- The tube lines the hollow middle of a robot's wrist joint. It turns with the output, shields the wires from the motor's shaft, and brings the output's angle to an encoder at the far end.
- Datum: a ledge in the output flange, on which the tube stands.
- Flange: hole 12 mm, 4 mm deep above the ledge; the ledge's own bore is 10 mm.
- Motor shaft round the tube: bore 13.4 mm, from 4.5 to 82.9 mm, up to 3,030 rpm.
- Ball bearing 12 x 18 x 4 mm: from 83.9 to 87.9 mm, fitted from the far end.
- Encoder hub: bore 11.8 mm, from 88.9 to 94.1 mm, with a 1 mm shim under it. It must not slip.
- Circuit board: underside at 94.6 mm.
- Inside: a braided bundle of wires, 4.4 mm thick, that twists 175° each way.
- 6,000 a year, three in each arm.

Between the wires and a shaft with a 13.4 mm bore there is room for a thin wall only. I use drawn 6061-T6 tube, 12.7 mm outside and 10 mm inside, and turn just the two ends. It clears the shaft by 0.35 mm all round and gives the 4.4 mm bundle space to twist.

The lower end is 12.04 mm, pressed into the flange's 12 mm hole down to the ledge. That fixes the tube's height.

At the far end the diameters fall in the order of fitting. The last 6 mm is 11.84 mm, so the 12 mm bearing passes over it freely to its seat of 12.01 mm. The step up to 12.7 mm stops the bearing. The hub then grips the tip with 0.04 mm of press.

The tube is 94.1 mm long and ends 0.5 mm under the circuit board. The edges of its bore are chamfered where the wires leave it.

The model, in build123d:

```python
"""Small cable tube. z counts from the joint's seam, so the ledge that the tube stands on is at z = -2."""

from build123d import *

EDGE = 0.3
PRESS = 0.02
DRIVE_PRESS = 0.04
SEAL_SECTION = 1.45
PLATE_PILOT_LENGTH = 1.5
LIP = 1.5
WAVE_HEIGHT = 1.5
TUBE_LEDGE = 1
BOARD = 1.6
CODE_DISC, CODE_GAP = 1.5, 1.3  # an encoder disc's thickness and its distance from the board, 0.4 from its sensor
HUB_PLAY = 0.5
HUB_STEP = 0.2
OUTPUT_SHIM = 1
TUBE_BEARING_SECTION, TUBE_BEARING_WIDTH = 3, 4  # 6701 and 6703


class Size:
    """One size of joint. z runs along its axis from the seam to the cap, +x is its side port."""

    def __init__(s, **sizes):
        vars(s).update(sizes)
        s.r, s.end = s.d / 2, s.front + s.back
        s.top, s.half_pitch = s.end + s.cap, 180 / s.screws
        s.land, s.groove = s.skirt - 0.4, s.skirt - 2 * SEAL_SECTION
        s.gear_end = s.gear_z + s.gear_length
        s.floor = s.gear_end + s.carrier_flange
        s.shelf = s.floor + s.shelf_thickness
        s.stack_z = s.floor + 1 + s.winding
        s.winding_end = s.stack_z + s.stack + s.winding
        s.plate_z = s.winding_end + 1 + PLATE_PILOT_LENGTH
        s.brake_z = s.plate_z + s.plate
        s.front_bearing_z = s.floor - s.bearing_width
        s.rear_bearing_z = s.brake_z - LIP - WAVE_HEIGHT - s.bearing_width
        s.inner_seal_z, s.outer_seal_z = s.front_bearing_z - 0.5 - s.seal_width, s.gear_z - s.seal_width
        s.cam_end, s.hub_z, s.brake_top = s.gear_z + s.spline_width + 2, s.brake_z + 2, s.brake_z + s.brake_length
        s.hub_end, s.reader_z = s.brake_top - 1, s.brake_z + s.standoff
        s.motor_disc_z, s.output_disc_z = s.reader_z - CODE_GAP - CODE_DISC, s.reader_z + BOARD + CODE_GAP
        s.tube_bearing, s.tube_bearing_z = s.tube_end + 2 * TUBE_BEARING_SECTION, s.output_disc_z - OUTPUT_SHIM - TUBE_BEARING_WIDTH
        s.tube_bearing_split, s.tube_tip, s.shaft_end = s.tube_end + 1.8, s.tube_end - HUB_STEP, s.tube_bearing_z - 2 * HUB_PLAY
        s.board_z = s.reader_z + BOARD + s.board_gap
        s.board_top = s.board_z + BOARD
        s.stub, s.pilot, s.plate_circle = s.journal - 1, s.sleeve + 0.5, (s.sleeve + s.stator) / 2
        s.side_port = Plane(origin=(s.port, 0, s.front), x_dir=(0, 0, 1), z_dir=(1, 0, 0)).location


SMALL = Size(
    name="Small", d=80, front=53, back=45, port=49, blend=4.5, cap=17, cap_bevel=(3.5, 2.5), cap_circle=70, cap_m=2.5, lug=7.4,
    wall=3.5, cap_wall=2, skirt=72.5, shelf_thickness=6, spigot=72, spigot_length=12.5, socket=64, seat_z=-3, mouth=50, dowel_circle=57, dowel_at=22.5,
    m=3, screws=8, ring_start=22.5, port_screw_z=7.5, port_seat=34.2, port_screw=8, output_screw=16, module_screw=20, rim=5.5,
    gear=14, gear_z=6, gear_d=70, gear_length=23.5, gear_circle=64, spline=50, spline_width=6, output_circle=44, teeth=35.6,
    race=54, race_width=13.6, roller=2.5, brim=2.4, gear_pilot=57, gear_m=2.5, gear_screw=16,
    carrier_flange=4, sleeve=58, hub=31, plate=5, plate_m=2, plate_screw=10, lead_circle=43.6, lead_hole=4,
    stator=50, stack=14, winding=4, stator_bore=35, stator_rim=1.6, rotor_bore=26,
    journal=17, neck=15, shoulder=19.5, shaft_bore=13.4, bearing=26, bearing_width=5, bearing_split=19.9, seal_width=3, tube=12.7, tube_end=12, tube_bore=10,
    wave_sheet=0.35, wave_free=2.3,
    brake=38, brake_length=14, brake_stroke=0.1, brake_circle=33, brake_m=2, brake_screw=20, code_disc=34.5, code_bore=20, code_seat=28, code_poles=32,
    standoff=20, board_gap=7, standoff_circle=45, reader=53, board=62, board_flat=28, tie_r=4.5, bundle=4.4, rim_way=32.7)


def chamfered(profile):
    """The (radius, z) corners of a profile of (diameter, z) or (diameter, z, chamfer)."""
    corners, out = [Vector(p[0] / 2, p[1]) for p in profile], []
    for k, (corner, given) in enumerate(zip(corners, profile)):
        beside = (corners[k - 1], corners[(k + 1) % len(corners)])
        out += [corner + (b - corner).normalized() * given[2] for b in beside] if len(given) > 2 else [corner]
    return [(round(p.X, 4), round(p.Y, 4)) for p in out]


def section(profile):
    with BuildSketch(Plane.XZ) as half:
        with BuildLine():
            Polyline(*chamfered(profile), close=True)
        make_face()
    return half.sketch


def tube_profile(s):
    """Pressed into the output flange down to its ledge; the encoder end runs in a ball bearing, which passes over the hub's seat."""
    pressed, journal, tip = s.tube_end + DRIVE_PRESS, s.tube_end + PRESS / 2, s.tube_tip + DRIVE_PRESS
    first, last, shim_z = s.seat_z + TUBE_LEDGE, s.board_z - HUB_PLAY, s.output_disc_z - OUTPUT_SHIM
    return [(s.tube_bore, first, EDGE), (pressed, first, EDGE), (pressed, s.outer_seal_z), (s.tube, s.outer_seal_z), (s.tube, s.tube_bearing_z),
            (journal, s.tube_bearing_z), (journal, shim_z), (tip, shim_z + EDGE), (tip, last, EDGE), (s.tube_bore, last, EDGE)]


profile = tube_profile(SMALL)

with BuildPart() as piece:
    revolve(section(profile), Axis.Z)

result = piece.part
```
